Job: guide a 6.35 mm chromed piston rod, keep its lip seal in place, and be the front stop of the piston.

Measured in mm along the rod from the seal's heel toward the piston:

- The seal's lips end at 3.2 and must stay free.
- Gland: 9.5 across, with a groove of 9.9 from 4.1 to 5.4. It ends at 8.1, where its mouth opens to 9.85.
- From 8.1 on, the cylinder bore is 12.0.
- The piston's soft ring, 10.6 outside and 6.0 inside, must meet its stop at 12.15.

Loads are 45 N sideways from the rod, and about 1,000 N toward the gland at each stop. The part goes in from the piston's side without screws. It must hold when cold or after years of use, and come out the same way under a 7 mm drift, which reaches it through the 7.2 mm rod hole in front of the seal. Air may be dry; −20 to +70 °C. 2,000 a year.

Acetal runs on chromed steel without oil and turns cleanly, with bead, seat, flange and bore in one chucking.

The nose starts 3.6 mm from the seal's heel, which leaves the lips 0.4 mm. From there to the stop the bushing is 8.55 mm long. Its 6.5 mm bore leaves 0.15 mm of play before pressing.

The 9.54 mm seat is a light press in the gland. Cold or creep can ease that, so a 9.7 mm bead near the nose snaps into the groove and keeps the part there. A taper leads the bead in, and the nose stays flat for the drift.

The flange, 11.9 mm across and 4.05 mm thick, takes the blow of the piston. It rests on a ledge between 9.85 and 11.9 mm, about 35 mm², so 1,000 N gives 29 MPa. That is within what acetal bears, but it makes the ledge the part's most loaded spot.

The part in CadQuery (millimetres):

```python
"""Rod bushing. Along Z, the end that keeps the rod seal on z = 0, 3.6 from the seal's heel; that end stays flat for the drift.

Places named _X are measured from the front face of the unit; the seal's heel is at GLAND_X.
"""

from math import radians, tan
import cadquery as cq

LENGTH = 76.2
LEAD = 0.3  # lead-in on pockets, spigots and shaft ends
STROKE = 12.55
BORE_X = 48.6
GLAND_X = 40.5
PISTON_L = 4.0
PAD_T = 3.6
PAD_SQUEEZE = 0.1  # with the rod at its end at full pressure
PISTON_X = LENGTH - PAD_T + PAD_SQUEEZE - STROKE - PISTON_L
CUP_L = 3.2
CUP_ROOM = 0.4
BUSH_X = GLAND_X + CUP_L + CUP_ROOM
BUSH_D, BUSH_BORE, BUSH_L = 9.54, 6.5, PISTON_X - PAD_T + PAD_SQUEEZE - BUSH_X  # a light press in the gland, which closes the bore to 6.44
FLANGE_D, FLANGE_T = 11.9, BUSH_X + BUSH_L - BORE_X  # the shock pad lands on the flange
BEAD_D, BEAD_AT, BEAD_W, BEAD_ANGLE = 9.7, 1.2, 0.2, 30  # snap bead on the bushing's nose, which keeps it when cold or creep has eased the press
BEAD_END = BEAD_AT + BEAD_W + (BEAD_D - BUSH_D) / 2 / tan(radians(BEAD_ANGLE))

seat, bead = BUSH_D / 2, BEAD_D / 2
bushing = (
    cq.Workplane("XZ")
    .polyline([(0, 0), (seat - LEAD, 0), (bead, BEAD_AT), (bead, BEAD_AT + BEAD_W), (seat, BEAD_END), (seat, BORE_X - BUSH_X), (0, BORE_X - BUSH_X)])
    .close()
    .revolve(360, (0, 0), (0, 1))
    .faces(">Z")
    .workplane()
    .circle(FLANGE_D / 2)
    .extrude(FLANGE_T)
    .faces(">Z")
    .workplane()
    .hole(BUSH_BORE)
    .faces(">Z")
    .edges(cq.selectors.RadiusNthSelector(0))
    .chamfer(LEAD)
)

result = bushing
```
